- Frames a clear pane in a feeder's lid, so that the operator sees the screws inside.
- Datum: the lid's top face, at the middle of its opening.
- Lid: 3 mm thick; opening 112 x 82 with 4.5 mm corners.
- Pane: 115.8 x 85.8 x 3, glued in from above, its face below the frame's rim. At least 105 x 75 must stay clear to look through.
- Four 2 x 7 tapping screws come up through the lid at (±64, ±50).
- The cut edge of the opening must be covered, as hands pass it.
- Below, a rocking shaft crosses under the window, its top 24.5 under the lid's top face.
- Load: wiping and the lid's closing knock. Indoors, dry.
- 400 a year; one simple mould is available.

The frame has a rim, a seat, screw bosses and a skirt in one piece, which suits a moulding. ABS takes the knocks and the tapping screws. Everything draws along one axis: the mould parts at the face on the lid, walls have 1 degree of draft, and no slide is needed.

Outside it is 142 x 115 x 6 mm, enough to cover the screws by 7 mm. It is cored from below to walls of about 2 mm, so that thick corners don't sink. The pane's seat is 4 mm deep, which leaves the 3 mm pane 1 mm below the rim. A 5 mm ledge carries it all round and leaves 107 x 77 mm clear at the top of the opening.

A skirt 111 x 81 mm at its root drops through the lid with 0.5 mm a side and lines the cut edge; it reaches 15 mm down. Bosses 5 mm across have 1.6 mm pilots, 4.6 mm deep. The screws enter by 4 mm, so they neither bottom nor mark the top. Two shallow nail notches break the seat's front and rear edges.

The part in CadQuery (millimetres):

```python
"""Window frame. It stands on the lid at z = 0."""

import cadquery as cq

SIDES = (-1, 1)
FRAME_W = 142
FRAME_L = 115
FRAME_H = 6
PANE_W = 117
PANE_L = 87
PANE_SEAT = 4
PANE_LEDGE = 5
FRAME_WALL, FRAME_SKIRT, FRAME_DRAFT, FRAME_BLEND, FRAME_R, NOTCH_W, NOTCH_DEPTH = 2, 15, 1, 0.5, 3, 19, 0.8
LIGHT, LIGHT_R = (PANE_W - 2 * PANE_LEDGE, PANE_L - 2 * PANE_LEDGE), 2
FRAME_BOSSES = [(x * 64, y * 50) for x in SIDES for y in SIDES]
BOSS_PILOT, BOSS_DEPTH = 1.6, 4.6  # for tapping screws 2


def drafted_block(width, length, radius, z, height):
    """A block with round corners that narrows away from its sketch at z."""
    outline = cq.Sketch().rect(width, length).vertices().fillet(radius)
    return cq.Workplane("XY", origin=(0, 0, z)).placeSketch(outline).extrude(height, taper=FRAME_DRAFT)


def window_opening():
    """The pane's seat with its nail notches, and the way through the skirt."""
    seat = FRAME_H - PANE_SEAT
    pane = drafted_block(PANE_W, PANE_L, 1, FRAME_H, -PANE_SEAT).edges("<Z").fillet(FRAME_BLEND)
    light = drafted_block(*LIGHT, LIGHT_R, seat, -seat - FRAME_SKIRT)
    opening = pane.union(light)
    for s in SIDES:
        notch = (
            cq.Workplane("XY", origin=(0, s * PANE_L / 2, FRAME_H))
            .slot2D(NOTCH_W, 6)
            .extrude(-NOTCH_DEPTH, taper=FRAME_DRAFT)
            .edges("<Z")
            .fillet(FRAME_BLEND)
        )
        opening = opening.union(notch)
    return opening


wall = 2 * FRAME_WALL
ceiling = FRAME_H - FRAME_WALL
skirt_w, skirt_l = LIGHT[0] + wall, LIGHT[1] + wall

frame = drafted_block(FRAME_W, FRAME_L, FRAME_R, 0, FRAME_H).edges(">Z").fillet(FRAME_BLEND)
# cored from below
frame = frame.cut(drafted_block(FRAME_W - wall, FRAME_L - wall, FRAME_R - FRAME_WALL, 0, ceiling))

bosses = (
    cq.Workplane("XY", origin=(0, 0, ceiling))
    .pushPoints(FRAME_BOSSES)
    .circle(2.5)
    .extrude(-ceiling, taper=FRAME_DRAFT)
)
frame = (
    frame.union(drafted_block(PANE_W + wall, PANE_L + wall, 3, ceiling, -ceiling))
    .union(bosses)
    .union(drafted_block(skirt_w, skirt_l, LIGHT_R + FRAME_WALL, 0, -FRAME_SKIRT))
)

skirt_root = cq.selectors.BoxSelector(
    (-skirt_w / 2 - FRAME_BLEND, -skirt_l / 2 - FRAME_BLEND, -0.1),
    (skirt_w / 2 + FRAME_BLEND, skirt_l / 2 + FRAME_BLEND, 0.1),
    boundingbox=True,
)
ceiling_edges = cq.selectors.BoxSelector(
    (-FRAME_W, -FRAME_L, ceiling - 0.1), (FRAME_W, FRAME_L, ceiling + 0.1)
)
frame = frame.edges(skirt_root + ceiling_edges).fillet(FRAME_BLEND)

frame = frame.cut(window_opening())
pilots = (
    cq.Workplane("XY")
    .pushPoints(FRAME_BOSSES)
    .circle(BOSS_PILOT / 2)
    .extrude(BOSS_DEPTH)
    .edges(">Z")
    .fillet(FRAME_BLEND)
)
frame = frame.cut(pilots)

result = frame
```
